This ring closes the inboard end of a wheel's hub motor and turns with it at up to 116 rpm in rain and splash; no wheel load passes through it, and 240 are needed a year. Taking the motor housing's end face as datum, the housing offers a 244.06 mm bore and eight M4 threads on a 252 mm circle, all inside a rim barrel of 260 mm bore, while a standing hub neck of 90 mm passes through the middle and must carry the lip of a 90 x 110 x 12 mm shaft seal held by this part. Standing windings between 202 and 226 mm diameter reach to 3 mm inside the datum, the hub's web (up to 197 mm diameter) to 1 mm inside, the turning magnets begin 12 mm inside, and a standing swing arm lies 26 mm outside.

Two seals have to run true to each other, so one turned part carries both. It is sand-cast in A356 and turned from both sides; from a solid disc 260 mm across, most of the metal would become chips.

- A 244 mm spigot, 7 mm long, centres the cover and stops 5 mm short of the magnets. Its groove, 1.6 mm deep, squeezes a 2 mm O-ring by about 18%.
- The flange is 4 mm thick and 259.4 mm across: just enough to seat M4 cap heads on the 252 mm circle, and still inside the rim.
- The web is 2.5 mm thick. It clears the hub by 2.5 mm and the windings by 4.5 mm.
- The seal sits in a 110 mm bore, 12 mm deep, against a lip of 94 mm bore that clears the neck by 2 mm. This nose ends 10 mm before the arm.

The part in OpenSCAD (millimetres):

```openscad
// Motor cover.
//
// z runs along the wheel's axis into the motor; the housing's end face, the brief's datum, lies at z = -38.

$fn = 96;

CLEAR_M4 = 4.5;  // clearance hole, ISO 273
SHELL_END_W = -38;
COVER_W = -42;
COVER_R = 129.7;
COVER_SCREWS = 8;
COVER_PCD = 252;
ROTOR_D = 244;
NECK_R = 45;
SEAL_D = 110;
SEAL_B = 12;
SEAL_W = -54;

O_RING_W = -34.5;
O_RING_SEAT = ROTOR_D / 2 - 1.6;
O_RING_GROOVE = 2.65;  // for a 2 mm cord
COVER_INSIDE = [ROTOR_D / 2 - 4.5, COVER_W + 2.5];
MOTOR_COVER = [
    [NECK_R + 2, SEAL_W + SEAL_B],
    [SEAL_D / 2, SEAL_W + SEAL_B],
    [SEAL_D / 2, SEAL_W, 1],
    [60, SEAL_W, 0.6],
    [60, COVER_W],
    [COVER_R, COVER_W, 0.5],
    [COVER_R, SHELL_END_W, 0.4],
    [ROTOR_D / 2, SHELL_END_W],
    [ROTOR_D / 2, O_RING_W - O_RING_GROOVE / 2],
    [O_RING_SEAT, O_RING_W - O_RING_GROOVE / 2],
    [O_RING_SEAT, O_RING_W + O_RING_GROOVE / 2],
    [ROTOR_D / 2, O_RING_W + O_RING_GROOVE / 2],
    [ROTOR_D / 2, -31, 0.6],
    [COVER_INSIDE[0], -31, 0.6],
    COVER_INSIDE,
    [NECK_R + 2, COVER_INSIDE[1]]
];

function flat(p) = [p[0], p[1]];

// The point at a distance from p on the way to q.
function toward(p, q, distance) =
    flat(p) + (flat(q) - flat(p)) * distance / norm(flat(q) - flat(p));

// A turned profile: a corner [r, z, size] becomes the two ends of its chamfer.
function chamfered(points) = let (n = len(points)) [
    for (i = [0 : n - 1])
        let (a = points[(i + n - 1) % n], b = points[i], c = points[(i + 1) % n])
            each len(b) > 2 ? [toward(b, a, b[2]), toward(b, c, b[2])] : [b]
];

// Revolves a profile [r, z] about z.
module turn(profile) {
    rotate_extrude($fn = 360)
        polygon(chamfered(profile));
}

// Places on a bolt circle about z.
module circle_of(pcd, count, z = 0, start = 0) {
    for (k = [0 : count - 1])
        rotate([0, 0, start + 360 * k / count])
            translate([pcd / 2, 0, z])
                children();
}

// A hole that reaches depth to either side of its place.
module drill(d, depth = 12) {
    cylinder(d = d, h = 2 * depth, center = true);
}

module motor_cover() {
    difference() {
        turn(MOTOR_COVER);
        circle_of(COVER_PCD, COVER_SCREWS, COVER_W, start = 22.5)
            drill(CLEAR_M4, 5);
    }
}

motor_cover();
```
